Carries a robotic mower's drive torque from the gear motor's shaft into a plastic wheel. Distances run outward from the shaft's shoulder, mm.

- Shaft seat: 10 diameter with two flats 8.2 apart, ending at 21 in a cone 1.1 long that leads the hub on; then an M8 thread.
- Shoulder: 11.4 outside diameter. An M8 nut on a 16 mm washer clamps the hub against it and must not clamp on the seat's end.
- The wheel's core is glass-filled PP, moulded round the hub: a boss 27 in diameter, from 1.5 to 20. Keep the pressure on it below 15 MPa.
- Torque: 3.5 N m continuous, 7 N m peak, in both directions.
- The wheel must not creep along the hub.
- Wet grass and hosing.
- 200,000 a year.

The flats are the tight spot. 7 N m on two faces 5.7 mm wide and about 20 long peaks near 65 MPa, too much for plastic but easy for steel. The hub's task is to spread that load.

Outside I give it a hexagon 19 mm across flats and 12 long. At peak torque it presses on the core with about 12 MPa, under the limit, and still leaves about 2.7 mm of plastic over its corners. The hexagon runs from 5 to 17 mm, so the core closes over both its ends and can't creep along.

Round necks of 15 mm carry on to a length of 22 mm. This is 1 mm beyond the shaft's seat, so the nut clamps steel on steel against the shoulder. The bore has 0.06 mm of play.

Every face is parallel to the axis or square to it, which suits pressing and sintering: the flats come from the core rod, with no broaching at 200,000 a year. Sintered steel is porous and would trap plating solution that rusts it from within, so the pores are sealed with resin first; zinc plating then keeps off rust.

CAD program (CadQuery, mm):

```python
"""Wheel hub. z runs outward along the axle; the shaft's shoulder is at z = 169."""

import math
import cadquery as cq

SHAFT_SEAT = 10
SHAFT_AF = 8.2
HUB, HUB_NECK, HUB_HEX, HUB_AF, HUB_PLAY = (169, 191), 15, (174, 186), 19, 0.06


def shaft_section(z0, z1, play=0.0):
    """The wheel shaft where its two flats carry the torque."""
    seat = cq.Workplane("XY", origin=(0, 0, z0)).circle((SHAFT_SEAT + play) / 2).extrude(z1 - z0)
    flats = cq.Workplane("XY", origin=(0, 0, z0)).rect(20, SHAFT_AF + play).extrude(z1 - z0)
    return seat.intersect(flats)


def hub_hexagon(z0, z1):
    return (
        cq.Workplane("XY", origin=(0, 0, z0))
        .polygon(6, 2 * HUB_AF / math.sqrt(3))
        .extrude(z1 - z0)
        .edges("|Z")
        .fillet(1)
    )


hub = (
    cq.Workplane("XY", origin=(0, 0, HUB[0]))
    .circle(HUB_NECK / 2)
    .extrude(HUB[1] - HUB[0])
    .union(hub_hexagon(*HUB_HEX))
    .cut(shaft_section(*HUB, HUB_PLAY))  # the cone on the shaft leads it on
)

result = hub
```
